One jaw of an air gripper needs a finger that presses on a housing's side. On this side a ledge leaves little height to grip.

Datum: the middle between the jaw's two screws, on the jaw's outer face.

- Jaw: 30 mm wide, 19 mm high, centred on the datum, with two M4 threads 18 mm apart and 5.5 mm deep.
- The gripper's underside, where the housing's top comes to lie, is 15 mm below the datum. The ledge is 15 mm lower still.
- The housing is up to 100 mm long and is pressed with 60 N, perhaps only at one end.
- A rubber pad 1.5 mm thick will be bonded on. Its face must stay outside the plane of the jaw's face, by about 1 mm.
- Screw heads mustn't stand out.
- 400 a year.

The finger is a 110 x 37 mm plate milled from 6061, long enough for the whole housing. It ends 27 mm below the screws, so 12 mm below the gripper and 3 mm above the ledge.

- **Step:** the upper 19 mm is 8.5 mm thick. Below, 2.5 mm is milled off the inner side, which sinks the 1.5 mm pad to 1 mm behind the jaw's face and leaves a tip 6 mm thick.
- **Screws:** heads lie in slots 9 mm wide and 5 mm deep, open to the top edge. The 3.5 mm left under them lets an M4 x 8 reach 4.5 mm into the jaw.
- **Strength:** 60 N at one end, 46 mm beyond the nearer screw, bends the finger with 2.8 N m. Even across the screw's slot that gives less than 20 MPa, so stiffness and handling set the thickness.

The model, in FreeCAD:

```python
"""Short finger. z = 0 lies on the jaw's outer face and +z points away from it; y = 0 is the top edge and +y points up, so the datum between the screws is at y = -10."""

import FreeCAD as App
import Part
from FreeCAD import Vector

CLEAR = {3: 3.4, 4: 4.5, 5: 5.5, 6: 6.6, 8: 9}
FINGER_L, FINGER_T, FINGER_TIP, FINGER_STEP, FINGER_HEIGHTS = 110, 8.5, 6, 19, (47, 37)
FINGER_SLOT, FINGER_SCREWS, FINGER_SCREW_DROP = (9, 5), 18, 10  # slot: width, depth

FINGER_SPOTS = [(side * FINGER_SCREWS / 2, -FINGER_SCREW_DROP) for side in (1, -1)]
FINGER_HOLES = [Part.makeCylinder(CLEAR[4] / 2, FINGER_T - FINGER_SLOT[1], Vector(x, y, 0)) for x, y in FINGER_SPOTS]


def finger_slot(x):
    """For a screw's head, open to the finger's top edge."""
    r = FINGER_SLOT[0] / 2
    y0, y1 = -FINGER_SCREW_DROP - 3, FINGER_SLOT[0]
    z = FINGER_T - FINGER_SLOT[1]
    a, b, c, d = Vector(x - r, y0, z), Vector(x + r, y0, z), Vector(x + r, y1, z), Vector(x - r, y1, z)
    wire = Part.Wire([
        Part.Arc(a, Vector(x, y0 - r, z), b).toShape(),
        Part.LineSegment(b, c).toShape(),
        Part.LineSegment(c, d).toShape(),
        Part.LineSegment(d, a).toShape(),
    ])
    return Part.Face(wire).extrude(Vector(0, 0, FINGER_SLOT[1]))


height = FINGER_HEIGHTS[1]

piece = Part.makeBox(FINGER_L, height, FINGER_T, Vector(-FINGER_L / 2, -height, 0))
piece = piece.cut(Part.makeBox(FINGER_L, height, FINGER_T - FINGER_TIP, Vector(-FINGER_L / 2, -FINGER_STEP - height, 0)))
for x, _ in FINGER_SPOTS:
    piece = piece.cut(finger_slot(x))
for hole in FINGER_HOLES:
    piece = piece.cut(hole)

result = piece.removeSplitter()
Part.show(result)
```
